Upright of a small delta robot: column for the frame and track for a carriage. 300 a year, at low cost.

Datum: centre of the foot; u right and y outward as seen from the robot's axis, z up, mm.

- Wheels with 90° grooves run on both sides at y -10, z 38 to 181; the track's sharp edges would lie 45.8 apart. The carriage goes on from the top.
- Two brackets, 10 high, at z 0 and 240: gap 39.5 wide, back wall at y 9.5, arms forward to y -6. M5 screws enter at mid-height, from behind at u ±10 and from the sides.
- Top plate at z 320, M5 at u 10.
- From the inner side: idler axle M5 at u 0, z 13; stop screws M3 at u 1, z 32.55 and 39.05; motor mount M5 at u -10, z about 300, adjustable.
- Two 1.1 wires climb the inner side, clear of a belt.
- Loads: 150 N down; 32 N outward at the wheels; about 560 N down on the stop.

Track, column, adjustable fixing and wire channel all run lengthwise. A stock 20 x 40 mm slotted rail in 6063 with V edges gives all four, so the part is a 320 mm sawn length with local machining.

Its 6 mm slots take M5 slot nuts for the brackets and let the motor mount shift in height. The wires lie in an inner slot.

Raw rail is too wide and too loosely toleranced for the brackets. Their seats are milled to 39.4 mm across and 0.5 mm into the back, which leaves 0.1 mm in the gap. Each seat ends in a shoulder that fixes the bracket's height. The side cuts start at y -6.2, and the V edges end at y -7.1, so the track stays whole and the carriage can slide on from the top.

One 4.2 mm core hole is tapped M5, 12 mm deep, for the top plate. The idler's thread passes through both walls, which holds its overhung axle straight.

CAD program (build123d, mm):

```python
"""Tower."""

import math
from build123d import *

TOWER_R, TOWER_Z, TOWER_L = 110, 2.5, 320
RAIL_W, RAIL_D, RAIL_CORNER = 40, 20, 1.5
SLOT_U, SLOT_W, SLOT_LIP, SLOT_MARK = 10, 6, 2, 0.3
SLOT_ROOM, SLOT_DEPTH, SLOT_WEB = 11, 6.5, 1.1
CORE_D, CORE_TAP, RAIL_WALL, RAIL_THROAT = 4.2, 12, 3, 5.8
VEE_U, VEE_TIP, VEE_H = 22.9, 0.7, 2.4
SEAT_W, SEAT_BACK, SEAT_PLAY, SEAT_CUTTER, FOOT_CHAMFER = 39.4, 0.5, 0.1, 10, 0.5  # the brackets' milled seats
PLATE_T, BASE_Z, DECK_Z = 6, 12.5, 252.5
BRACKET_H = 10
BRACKET_END_R = 104
BRACKET_LEVELS = [BASE_Z - BRACKET_H, DECK_Z - BRACKET_H]
BELT_PITCH = 2
IDLER_Z = BASE_Z + PLATE_T / 2
CARRIAGE_Z = 53.5
CARRIAGE_H = 42
PAD_H = 24
CLAMP_Z = (CARRIAGE_H - PAD_H) / 2
JAW_GAPS = 12
JAW_L = JAW_GAPS * BELT_PITCH
STOP_U = 1
STOP_H = 18
STOP_PITCH = 6.5
STOP_GAP = 0.2
BUFFER_T = 3
STOP_TOP = CARRIAGE_Z + CLAMP_Z - JAW_L / 2 - STOP_GAP - BUFFER_T
STOP_BOLTS = [(side * STOP_PITCH - STOP_H) / 2 for side in (-1, 1)]  # below the block's top


def sin(degrees):
    return math.sin(math.radians(degrees))


def cos(degrees):
    return math.cos(math.radians(degrees))


def turned(points, degrees):
    return [(x * cos(degrees) - y * sin(degrees), x * sin(degrees) + y * cos(degrees)) for x, y in points]


def outline(points, mode=Mode.ADD):
    """Draws a face through the corners in the open sketch, whichever way round they run."""
    area = sum(a[0] * b[1] - a[1] * b[0] for a, b in zip(points, points[1:] + points[:1]))
    return Polygon(*(points if area > 0 else points[::-1]), align=None, mode=mode)


def facing(y):
    """The plane at y whose sketch axes are x and z; it looks toward -y."""
    return Plane.XZ.offset(-y)


def slot_section():
    """A T-slot that opens toward +y, about the core hole behind it."""
    face, floor = RAIL_D / 2, RAIL_D / 2 - SLOT_DEPTH
    half = [(SLOT_W / 2, face), (SLOT_W / 2, face - SLOT_LIP), (SLOT_ROOM / 2, face - SLOT_LIP),
            (SLOT_ROOM / 2, SLOT_ROOM / 2 + SLOT_WEB), (floor - SLOT_WEB, floor), (SLOT_MARK, floor)]
    return half + [(0, floor - SLOT_MARK)] + [(-x, y) for x, y in reversed(half)]


def rail_section():
    face, floor = RAIL_D / 2, RAIL_D / 2 - SLOT_DEPTH
    vee = [(RAIL_W / 2, -VEE_H), (VEE_U - VEE_H, -VEE_H), (VEE_U - VEE_TIP / 2, -VEE_TIP / 2),
           (VEE_U - VEE_TIP / 2, VEE_TIP / 2), (RAIL_W / 2, VEE_U - RAIL_W / 2)]
    quarter = [(SLOT_U - floor, floor - SLOT_WEB), (RAIL_THROAT / 2, SLOT_U - SLOT_WEB - RAIL_THROAT / 2), (RAIL_THROAT / 2, face - RAIL_WALL)]
    half = [(x, -y) for x, y in reversed(quarter)] + quarter
    with BuildSketch() as rail:
        Rectangle(RAIL_W, RAIL_D)
        fillet(rail.vertices().group_by(Axis.Y)[-1], RAIL_CORNER)
        for side in (1, -1):
            outline([(side * x, y - face) for x, y in vee])
        for u, angle in (-SLOT_U, 0), (SLOT_U, 0), (-SLOT_U, 90), (SLOT_U, -90), (-SLOT_U, 180):
            outline([(u + x, y) for x, y in turned(slot_section(), angle)], Mode.SUBTRACT)
        outline([(SLOT_U - SLOT_MARK, -face), (SLOT_U + SLOT_MARK, -face), (SLOT_U, SLOT_MARK - face)], Mode.SUBTRACT)
        outline([(SLOT_U + x, -y) for x, y in slot_section()[2:-2] if abs(x) > SLOT_MARK], Mode.SUBTRACT)  # closed void
        outline(half + [(-x, -y) for x, y in half], Mode.SUBTRACT)  # middle void
        with Locations((-SLOT_U, 0), (SLOT_U, 0)):
            Circle(CORE_D / 2, mode=Mode.SUBTRACT)
    return rail.sketch


SEAT_Y, SEAT_END_Y = RAIL_D / 2 - SEAT_BACK, BRACKET_END_R - TOWER_R - 2 * SEAT_PLAY
SEATS = [(level - TOWER_Z, level - TOWER_Z + BRACKET_H + play) for level, play in zip(BRACKET_LEVELS, (0, SEAT_PLAY))]

with BuildPart() as tower:
    extrude(rail_section(), TOWER_L)
    for start, end in SEATS:
        with Locations((0, SEAT_Y, start)):
            Box(RAIL_W, SEAT_BACK, end - start, align=(Align.CENTER, Align.MIN, Align.MIN), mode=Mode.SUBTRACT)
        with BuildSketch(facing(SEAT_END_Y)):
            with Locations(*[(side * (SEAT_W + SEAT_CUTTER) / 2, (start + end) / 2) for side in (-1, 1)]):
                SlotCenterToCenter(end - start, SEAT_CUTTER, rotation=90)
        extrude(amount=-RAIL_D, mode=Mode.SUBTRACT)
    # the foot's lead-in to the lower bracket
    with BuildSketch(facing(SEAT_END_Y)):
        for side in (-1, 1):
            outline([(side * SEAT_W / 2, 0), (side * SEAT_W / 2, FOOT_CHAMFER), (side * (SEAT_W / 2 - FOOT_CHAMFER), 0)])
    extrude(amount=-RAIL_D, mode=Mode.SUBTRACT)
    with BuildSketch(Plane.YZ):
        outline([(SEAT_Y, 0), (SEAT_Y, FOOT_CHAMFER), (SEAT_Y - FOOT_CHAMFER, 0)])
    extrude(amount=RAIL_W / 2, both=True, mode=Mode.SUBTRACT)
    with Locations(*[facing(-RAIL_D / 2) * Pos(STOP_U, STOP_TOP + z - TOWER_Z) for z in STOP_BOLTS]):
        Hole(3 / 2, RAIL_D / 2)  # M3 through the inner wall for the lower stop
    with Locations((SLOT_U, 0, TOWER_L)):
        Hole(5 / 2, CORE_TAP)  # M5 for the top plate
    with Locations(facing(-RAIL_D / 2) * Pos(0, IDLER_Z - TOWER_Z)):
        Hole(5 / 2)  # M5 through both walls for the idler's axle

result = tower.part
```
